Two of these posts stand on a robot's inner arm and end the elbow's swing, one each way. If control is lost, a rigid post on the outer arm runs into one of them.
- Datum: the inner arm's top face, z up.
- Seat in the aluminium casting: bore 18 mm, 26 deep, then M12 down to 40.
- The outer arm passes at z = 14.
- The other post carries a rubber sleeve from z = 2.5 upward and a bare steel lip at z = 1.5 to 2.5. Once the rubber is crushed, the lip strikes.
- 13 J are then left to absorb within about 2 mm of give. No more than 12 kN may reach the castings.
- Fitted and replaced from above, with the outer arm off.
- 1,200 a year.

A rigid post would pass on whatever force the blow makes, so this one has to yield. I turn it from hot-rolled S355, which bends far before it cracks.

Under the 15 mm head a 10 mm shank stands free in the seat's mouth, down to z = −12, with an R3 root. Its plastic modulus is 10³/6 = 167 mm³. At 470 to 630 MPa the hinge carries 78 to 105 N m. The lip strikes 11 mm above it, so the force is 7 to 9.5 kN. Hardening and the speed of the blow may add a fifth, which still stays under the limit. The weakest steel needs about 1.8 mm for 13 J. That just uses up the 1.5 mm gap round the head's foot, so it wants a test.

Below the shank, 14 mm of spigot fills the bore and an M12 stud holds it. The head ends at 12.5, 1.5 mm under the outer arm, and a 6 mm hexagon socket in it takes the key.

The part in build123d (millimetres):

```python
"""Elbow stop post. A stop post that is turned down to a shank under its head."""

import math
from types import SimpleNamespace as Sizes
from build123d import *

LEAD_IN = 0.5  # chamfer of bores and spigots
PILOT_PLAY = 0.04
STOP_POST = Sizes(core=15, head=15, h=12.5, edge=1.5, spigot=26)  # spigot: how deep it stands in its bored seat, which takes the blow
ELBOW_SHANK = Sizes(d=10, length=12, root=3, cone=3)  # it stands free in the mouth of the post's seat, above the spigot
STOP_LIP = 1
STOP_SPIGOT = 18
STOP_M = 12
STOP_STUD_L = 14
STOP_RELIEF = (9.4, 2.7)
STOP_KEY, STOP_KEY_HOLE = 6, (6.2, 7.5)  # hexagon socket, as deep as wide, and the hole that it is broached in
UP, DOWN = (Align.CENTER, Align.CENTER, Align.MIN), (Align.CENTER, Align.CENTER, Align.MAX)


def boss(d, z0, z1, at=((0, 0),), mode=Mode.ADD):
    with Locations(*[(x, y, z0) for x, y in at]):
        Cylinder(d / 2, z1 - z0, align=UP, mode=mode)


def holes(plane, at, d, depth, mode=Mode.SUBTRACT):
    """Holes into the face that lies on plane."""
    with Locations(*[plane.location * Pos(x, y) for x, y in at]):
        Cylinder(d / 2, depth, align=DOWN, mode=mode)


def stop_root(post):
    return post.spigot + STOP_STUD_L


def top(z):
    return Plane.XY.offset(z)


def outline(points, plane=Plane.XY, radius=0):
    with BuildSketch(plane) as sketch:
        with BuildLine():
            Polyline(*points, close=True)
        make_face()
        if radius:
            fillet(sketch.vertices(), radius)
    return sketch.sketch


def turned(points, mode=Mode.ADD):
    """Revolves the half section (radius, z) about z."""
    revolve(outline(points, Plane.XZ), Axis.Z, mode=mode)


def stop_stud(post):
    """From the stud's tip to the top of the spigot."""
    r, root = (STOP_SPIGOT - PILOT_PLAY) / 2, stop_root(post)
    return [(STOP_M / 2 - 1.1, -root), (STOP_M / 2, 1.1 - root), (STOP_M / 2, -post.spigot), (r - LEAD_IN, -post.spigot), (r, LEAD_IN - post.spigot), (r, 0)]


def stop_thread_end(post):
    return -post.spigot - STOP_RELIEF[1]


def stop_post(post):
    """The face of its casting is z = 0."""
    with BuildPart() as stop:
        turned([(0, -stop_root(post)), *stop_stud(post), (post.core / 2, 0), (post.core / 2, post.h), (0, post.h)])
        boss(post.head, post.h - STOP_LIP, post.h)
        fillet(stop.edges().group_by(Axis.Z)[-1], post.edge)
        turned([(STOP_RELIEF[0] / 2, stop_thread_end(post)), (STOP_M, stop_thread_end(post)), (STOP_M, -post.spigot), (STOP_RELIEF[0] / 2, -post.spigot)], Mode.SUBTRACT)
        holes(top(post.h), [(0, 0)], *STOP_KEY_HOLE)
        socket(post.h, STOP_KEY, STOP_KEY)
    return stop.part


def socket(z, af, depth):
    with BuildPart(mode=Mode.PRIVATE) as key:
        with BuildSketch(top(z)):
            RegularPolygon(af / 2, 6, major_radius=False)
        extrude(amount=-depth)
    add(key.part, mode=Mode.SUBTRACT)


shank, spigot = ELBOW_SHANK, STOP_SPIGOT / 2
with BuildPart() as stop:
    add(stop_post(STOP_POST))
    turned([(spigot, 0), (STOP_POST.head / 2, 0), (shank.d / 2, -shank.cone), (shank.d / 2, -shank.length), (spigot, -shank.length)], Mode.SUBTRACT)
    fillet(stop.edges().filter_by(GeomType.CIRCLE).filter_by(lambda edge: math.isclose(edge.radius, shank.d / 2)).sort_by(Axis.Z)[0], shank.root)

result = stop.part
```
